- The hinge pin at the hip and ankle of a diver's leg frame.
- It passes through a fork 21 mm wide with an 8.2 mm slot in the middle. Both cheeks have a reamed 10 mm hole and, outside, a recess 14.5 mm across and 2.2 mm deep.
- In the slot swings a 6 mm bar with two flanged polymer bushes, 10.06 mm bore.
- A flanged M6 x 6 screw, 13.6 mm across the flange, closes each end.
- The pin must not turn in the fork. Tightening the screws must not pinch the cheeks onto the bar.
- Load: 65 N of thrust, while the bar swings with the diver's step.
- Runs in sea water without grease; fork and bar are aluminium.
- 80 a year.

The bushes need a smooth, hard track that sea water doesn't pit quickly, so the pin is 316, turned from bar and tapped M6 right through.

The length prevents pinching. Between the two recess floors there is 21 - 2 x 2.2 = 16.6 mm. The sleeve is 16.7 mm long, so the screws' flanges tighten on its ends and not on the cheeks.

One end is held by a press fit: 10.04 mm over the first 3.8 mm, which stays inside one 4.2 mm cheek. The rest is 9.97 mm. If the whole length were 10.04 mm, it would have to be forced through both cheeks, and the bushes would have only 0.02 mm of play instead of 0.09 mm.

The thin end goes in first and slides through the near cheek and both bushes into the far cheek. Chamfers of 0.4 mm lead it in.

In sea water the stainless pin makes the aluminium round it corrode. So a barrier paste goes on the thick end and into the far cheek's hole before the pin is pressed home; the bushes are kept free of it.

CAD program (build123d, mm):

```python
"""Pivot sleeve."""

import math
from build123d import *

LEAD_IN = 0.4
FLOAT = 0.1  # the sleeve is longer by this than the distance between the recess floors
FORK_T = 21
PIVOT_D = 10
PIVOT_PRESS = 0.04
PIVOT_PLAY = 0.03
PIVOT_LAND = 3.8
PIVOT_SINK = 2.2
PIVOT_L = FORK_T - 2 * PIVOT_SINK + FLOAT
FRONT = Plane.XZ  # a sketch on it is drawn in x and z


def rounded_corners(corners):
    """For each corner (u, v) or (u, v, radius) of a closed polygon: where its arc starts, its middle and its end."""
    points, arcs = [Vector(*c[:2]) for c in corners], []
    for k, (corner, p) in enumerate(zip(corners, points)):
        r = corner[2] if len(corner) > 2 else 0
        back, on = (points[k - 1] - p).normalized(), (points[(k + 1) % len(points)] - p).normalized()
        half = math.radians(back.get_angle(on)) / 2
        arcs.append((p + back * r / math.tan(half), p + (back + on).normalized() * (r / math.sin(half) - r), p + on * r / math.tan(half)) if r else (p, p, p))
    return arcs


def outline(plane, corners):
    """A sketch of straight sides with rounded corners."""
    arcs = rounded_corners(corners)
    with BuildSketch(plane) as sketch:
        with BuildLine():
            for (start, middle, end), (following, _, _) in zip(arcs, arcs[1:] + arcs[:1]):
                if (end - start).length > 1e-6:
                    ThreePointArc(start, middle, end)
                if (following - end).length > 1e-6:
                    Line(end, following)
        make_face()
    return sketch.sketch


def pivot_sleeve_profile(length, land):
    tight, free, bore = (PIVOT_D + PIVOT_PRESS) / 2, (PIVOT_D - PIVOT_PLAY) / 2, 3
    return [(bore, 0), (tight - LEAD_IN, 0), (tight, LEAD_IN), (tight, land), (free, land + LEAD_IN), (free, length - LEAD_IN), (free - LEAD_IN, length), (bore, length)]


profile = pivot_sleeve_profile(PIVOT_L, PIVOT_LAND)

with BuildPart() as piece:
    revolve(outline(FRONT, profile), Axis.Z)

result = piece.part
```
